The floor of a quadcopter's body ties four folding arms together and carries legs and battery bay below. Positions are in mm from its centre, front at -y. M2.5 screws enter four hinge brackets, 12.5 either side of each diagonal at 122.7 and 155.2 out; sixteen pillars at (±54, ±107), (±78, ±32), (±109.5, ±41) and (±109.5, ±71), of which the eight at x = ±109.5 share their screws with the leg sockets under the plate; and six bay posts at (82, 48.2), (-82, 55.8), the two points opposite these through the centre, and (±26, 115.2). Walls 1.5 thick stand 124 out on all sides, with 7.5 wide tabs 49 either side of the middle. Latch levers 7 wide pass through on the diagonals, between 144 and 154 out. Folded arm sockets, 27.5 across and round, hang at the corners and come in to 159. Controller boards have M3 holes on 30.5 to 45 squares; battery leads must pass. One arm can bring 25 N m, about 630 N in the plate. Yearly need: 300.

One flat plate can take every one of these fixings, so I rout it from 2 mm phenolic laminate in a single set-up, with no tooling to pay for.

The outline is 256 mm square with cut corners, which covers the walls with 3 mm to spare. Each corner is notched to 158 mm from the centre, 1 mm clear of the folded socket. The notch narrows inwards, as the round socket does, and so leaves material round the outer bracket screws.

Lever slots are 8.6 mm wide, 0.8 mm clear on each side. Wall slots have 0.3 mm of play and round ends, so a small cutter makes them in one pass. Four slanted slots take any board from 30.5 to 45 mm square. Two pairs of 11 x 23 mm windows, front and rear, pass the battery leads whichever way the pack faces. Screw holes are 2.7 mm. Eighteen more of that size are spare, for equipment added later.

The part in build123d (millimetres):

```python
"""Bottom plate."""

import math
from build123d import *

def sin(degrees):
    return math.sin(math.radians(degrees))


def cos(degrees):
    return math.cos(math.radians(degrees))


def turned(x, y, degrees):
    return x * cos(degrees) - y * sin(degrees), x * sin(degrees) + y * cos(degrees)


def pair(x, y):
    return [(x, y), (-x, y)]


def four(x, y):
    return [(x, y), (-x, y), (-x, -y), (x, -y)]


CLEAR = 2.7
PLATE = 2
BAY_PLATE = 1.5
ROUTED_R = 0.8
BODY_TOP, BODY_HALF, BODY_GAP, CORNER_HALF = 424, 128, 40, 15
BODY_FLOOR = BODY_TOP - PLATE - BODY_GAP
CORNER_R = BODY_HALF * math.sqrt(2) - CORNER_HALF
SPARE_HOLES = four(94, 17.5) + four(116, 13.5)
FLOOR_HOLES = four(75.5, 10) + pair(78, 0) + four(39.5, 29)
LEAD_WINDOWS, LEAD_WINDOW = four(14, 90), (11, 23)
BOARD_PATTERN, M3_SLOT = (30.5, 45), 3.2  # flight controller and power board squares, M3
WALL_AT = 124
TAB_X = 49
TAB = 7.5
TAB_PLAY = 0.3
PILLARS = four(54, 107) + four(78, 32)
WHEELBASE, DIHEDRAL, FOLD = 900, 5, 90
ARMS = {"front right": -45, "front left": -135, "rear right": 45, "rear left": 135}
ARM_START = 10
ARM_LENGTH = 228
SLEEVE_FLAT = 13.5
COLLAR_FLOOR = -43
MOTOR_U = ARM_START + ARM_LENGTH - COLLAR_FLOOR
PIVOT_R = WHEELBASE / 2 - turned(MOTOR_U, SLEEVE_FLAT, DIHEDRAL)[0]
PIVOT_DROP = 27
PIVOT_Z = BODY_TOP - PIVOT_DROP
HINGE_LOW = BODY_FLOOR - PIVOT_Z
CHEEK_IN = 10
CHEEK_OUT = 15
CHEEK_Y = (CHEEK_IN + CHEEK_OUT) / 2
NOSE = 6
HINGE_LOW_SCREWS = (-16, -48.5)
CHIN = [((z * cos(FOLD - DIHEDRAL) + SLEEVE_FLAT) / -sin(FOLD - DIHEDRAL), z) for z in (HINGE_LOW, -NOSE)]  # the ends of the hinge bracket's sloping front edge, measured outward and upward from the fold pin; the folded socket lies flat on it
NOTCH_PLAY = 1  # between the folded socket and the bottom plate
LEVER_SLOT = 8.6
TAIL_SLOT = (-27.5, -17)
STRUT_Y = 56
FLANGE_X = 109.5
FLANGE_Y = 15
FLANGE_SCREWS = four(FLANGE_X, STRUT_Y - FLANGE_Y) + four(FLANGE_X, STRUT_Y + FLANGE_Y)
POST_END_SCREW = 3.75
POST_X, POST_Y, REAR_POST_X, REAR_POST_Y = 82, 52, 26, 111.5
CORNER_ANGLES = list(ARMS.values())
POSTS = [(x, y, 90 if x > 0 else -90) for x, y in four(POST_X, POST_Y)] + [(x, y, -90) for x, y in pair(REAR_POST_X, REAR_POST_Y)]
POST_SCREWS = [(x - POST_END_SCREW * cos(a), y - POST_END_SCREW * sin(a)) for x, y, a in POSTS]


def at_corners(reaches):
    """The hinge screws of all four corners, on the plates."""
    return [turned(PIVOT_R + x, side * CHEEK_Y, a) for a in CORNER_ANGLES for x in reaches for side in (1, -1)]


BOTTOM_HOLES = at_corners(HINGE_LOW_SCREWS) + PILLARS + FLANGE_SCREWS + POST_SCREWS + SPARE_HOLES + FLOOR_HOLES


def outline(*corners):
    """A polygon; a third number rounds that corner."""
    with BuildSketch() as shape:
        Polygon(*[corner[:2] for corner in corners], align=None)
        for x, y, *radius in corners:
            if radius and radius[0]:
                fillet(shape.vertices().sort_by_distance((x, y, 0))[0], radius[0])
    return shape.sketch


def both_sides(*corners):
    """The corners of one half and their mirror image across the x axis."""
    return [*corners, *[(x, -y, *radius) for x, y, *radius in reversed(corners)]]


def plate_slots(inner, outer):
    """A body plate's slots for the wall tabs and for the levers."""
    with BuildSketch() as slots:
        with PolarLocations(WALL_AT, 4):
            with Locations((0, TAB_X), (0, -TAB_X)):
                SlotCenterToCenter(TAB + TAB_PLAY, BAY_PLATE + TAB_PLAY, rotation=90)
        with PolarLocations(PIVOT_R + (inner + outer) / 2, 4, 45):
            RectangleRounded(outer - inner, LEVER_SLOT, ROUTED_R)
    return slots.sketch


def bottom_plate_sketch():
    """Each corner is notched to clear the folded arm."""
    notch = both_sides((CORNER_R, -CORNER_HALF, 0.5), (CORNER_R, -SLEEVE_FLAT, 0.5), (PIVOT_R + CHIN[0][0] - NOTCH_PLAY, -7.5, 4))
    small, large = (pitch / math.sqrt(2) for pitch in BOARD_PATTERN)
    with BuildSketch() as plate:
        add(outline(*[(*turned(x, y, a), radius) for a in sorted(CORNER_ANGLES) for x, y, radius in notch]))
        add(plate_slots(*TAIL_SLOT), mode=Mode.SUBTRACT)
        with Locations(LEAD_WINDOWS):
            RectangleRounded(*LEAD_WINDOW, 1.5, mode=Mode.SUBTRACT)
        with PolarLocations((small + large) / 2, 4, 45):
            SlotCenterToCenter(large - small, M3_SLOT, mode=Mode.SUBTRACT)
    return plate.sketch


with BuildPart() as plate:
    extrude(bottom_plate_sketch(), PLATE)
    with Locations(BOTTOM_HOLES):
        Hole(CLEAR / 2)

result = plate.part
```
